Side panels on a drone's cargo box are only 2 mm thick, held along their two upright edges, and they give when a crew member leans on them or cargo knocks them from inside. We want an upright stiffener on the outside of each.

Datum: the panel's outer face at mid-height, 62 mm along from its middle. The panel has two 4.5 mm holes there, 88 mm above and below. M4 button-head screws, 6 mm long, come through from inside, so that nothing sharp faces the crew. The box's floor and top plate are 200 mm apart and stand 4 mm beyond the panel. So do the two corner posts that hold its upright edges, 256 mm apart; its top and bottom edges are free.

The cargo itself is lashed down, so knocks are the whole load. Weather: rain and dust. Make 120 a year.

What is wanted is bending stiffness across the panel's width, from post to post, in a piece that a crew member's sleeve won't catch on. A flat strip of 5052, cut by laser, is enough, but not upright, as asked for: with both ends free an upright one only shares a local push up and down the panel, and adds next to nothing when the whole height is leaned on. So the strip lies level at mid-height and is 255 mm long, with three M4 screws, one in the middle and one 116 mm to each side. Its middle is the panel's, 62 mm back from the datum. The panel's designer is asked for three 4.5 mm holes to match, in place of the two above and below the datum. The strip adds 55 × 4³/12 = 293 mm⁴ to the panel's 200 × 2³/12 = 133 mm⁴, which makes the two about 3.2 times as stiff as the panel alone.

It is 4 mm thick, so its face comes level with the edges of floor and top. Over the same width it is (4/2)³ = 8 times as stiff as the panel behind it. At 55 mm wide it spreads a local push over a good part of the panel, though one near the free top or bottom edge gets less help from it. The length of 255 mm leaves 0.5 mm at each end between the posts, and the corners have 2 mm radii. The long edges stand 4 mm proud of the panel, and a sleeve would catch on them if they stayed square, as the laser leaves them: so the strip's outer rim is rounded to 0.5 mm after cutting.

The three M4 threads, 116 mm apart, go right through. The screw's 6 mm is 2 mm of panel and 4 mm of strip, so the tip ends flush with the outer face and the whole thickness is used as thread.

The part in FreeCAD (millimetres):

```python
"""Box strap, drawn lying flat: z = 0 is the face against the panel, z points outward and y is up."""

import FreeCAD as App
import Part
from FreeCAD import Vector


POST_GAP = 256  # between the corner posts
FRAME_T = 4
STRAP_W = 55
STRAP_Y = 62  # from the panel's middle to the datum
STRAP_SCREW_X = (-116, 0, 116)  # from the panel's middle
STRAP_EDGE = 0.5  # rounds the outer rim, so that no sleeve catches on it


def drill(shape, points, d, depth):
    holes = [Part.makeCylinder(d / 2, depth, p, Vector(0, 0, -1)) for p in points]
    return shape.cut(holes)


def flat_panel(width, height, thickness, corner=2):
    panel = Part.makeBox(width, height, thickness, Vector(-width / 2, -height / 2, 0))
    corners = [e for e in panel.Edges if abs(e.CenterOfMass.z - thickness / 2) < 0.01]
    return panel.makeFillet(corner, corners)


part = flat_panel(POST_GAP - 1, STRAP_W, FRAME_T)
rim = [e for e in part.Edges if e.CenterOfMass.z > FRAME_T - 0.01]
part = part.makeFillet(STRAP_EDGE, rim)
part = drill(part, [Vector(x, 0, FRAME_T) for x in STRAP_SCREW_X], 4, FRAME_T)

result = part.translated(Vector(-STRAP_Y, 0, 0))  # the strip's middle is the panel's
Part.show(result)
```
